A stacker's fork blade is a downward-open channel of 8 mm plate, and needs stiffening on the right of its middle, near the root. Take the heel plate's front face, the blade's middle and the underside of its top as datum. The flanges hang 52 down. The top is flat to 54 from the middle, then bends down with an inside radius of 18. When lowered, the blade covers a leg that reaches 40 from the middle. Above the blade a knee plate stands 40 to 60 out, over the first 64 mm. The shank's front is 50 ahead of the datum. From there 5.5 kN is spread over 1200 mm at the hydraulic relief, a root moment of 3.3 kN m, shared with a stiffener on the left. The joint under the knee must be welded right through, and the torch reaches it only from the leg's side. 600 a year.

The root moment has to pass from the blade into the knee above, so the stiffener stands almost exactly under it: 15 mm S355 plate centred 50.5 out. That leaves 3 to the leg.

It uses the full 52 depth for its first 175, then tapers to about 15 at 350, so that stiffness fades gradually. At the shank's front, blade and both stiffeners have about 34 cm³, and 3.3 kN m gives 97 MPa. The blade alone would see some 230. Where the plate ends, the bare channel carries about 130 MPa.

The outer edge reaches 4 into the blade's bend, so the top edge is set 0.45 lower to touch there.

Plate and taper are laser cut. A 45° bevel is then milled on the leg's side of the top edge, over the first 100, with a root face of 2. It runs past the knee's 64, so the full-depth weld doesn't end under the knee.

The part in build123d (millimetres):

```python
"""Fork rib. Leads the blade's moment into the knee above it, right of the leg. Under the knee it is bevelled on the leg's side, where the torch has room.
x = 0 is the middle of the plate's thickness, 50.5 right of the blade's middle; y runs forward from the heel plate's front face, and z up from the underside of the blade's top."""

import math
from build123d import *

FORK_W = 160
FORK_H = 60
FORK_T = 8
FORK_BEND = 18
FORK_RIB = (350, 15)
FORK_RIB_X = 50.5
ROOT_FACE, RIB_BEVEL_L = 2, 100  # single-bevel butt welds to ISO 9692-1 at the heel
CUT = Mode.SUBTRACT

(reach, t), depth = FORK_RIB, FORK_H - FORK_T
in_bend = FORK_RIB_X + t / 2 - (FORK_W / 2 - FORK_T - FORK_BEND)
top = math.sqrt(FORK_BEND ** 2 - in_bend ** 2) - FORK_BEND
with BuildPart() as p:
    with BuildSketch(Plane.YZ):
        Polygon((0, top), (0, -depth), (reach / 2, -depth), (reach, -15), (reach, top), align=None)
    extrude(amount=t / 2, both=True)
    with BuildSketch(Plane.XZ):
        Polygon((-t / 2, top), (-t / 2, top - t + ROOT_FACE), (t / 2 - ROOT_FACE, top), align=None)
    extrude(amount=-RIB_BEVEL_L, mode=CUT)

result = p.part
```
